At the end of its forward stroke an air piston must land softly and at a set place. This part takes the landing, up to 60 times a minute.

Heights are from the floor of a seat in the piston's front.

- The seat is 17.5 mm in diameter and 1 mm deep, round a 9.94 mm rod.
- The end wall is flat, with a 10 mm hole for the rod. It stands 6.6 mm ahead when the piston is back.
- The piston must stop after 5.1 mm.
- An air hole in the wall, from radius 12.7 outward, must stay open.
- The piston then presses with up to 563 N.
- The part must stay on the rod by itself during assembly.
- It meets pneumatic grease, and -20 to 70 °C.

2,000 a year are needed.

The stroke fixes the thickness: 6.6 − 5.1 = 1.5 mm. That leaves 0.5 mm standing out of the seat, so the piston's metal doesn't strike the wall.

Polyurethane stands repeated landings, and moulding it gives every ring the thickness of the tool, which matters because it sets the stroke. The shape is a plain flat ring, so the whole cavity can lie in one half of the mould.

The bore is 9.6 mm and stretches onto the 9.94 mm rod, which holds it there while the piston is fitted. The outside is 17 mm, leaving the rubber some room to spread in its seat and the air hole well clear. The full push makes 563 / 148 mm² = 3.8 MPa. How far the ring yields under that is to be tested.

CAD program (FreeCAD, mm):

```python
"""Bumper."""

import FreeCAD as App
import Part
from FreeCAD import Vector

BUMPER_D = 17
BUMPER_BORE = 9.6
BUMPER_T = 1.5
outer = BUMPER_D
inner = BUMPER_BORE
thickness = BUMPER_T

ring = Part.makeCylinder(outer / 2, thickness).cut(Part.makeCylinder(inner / 2, thickness))

result = ring
Part.show(result)
```
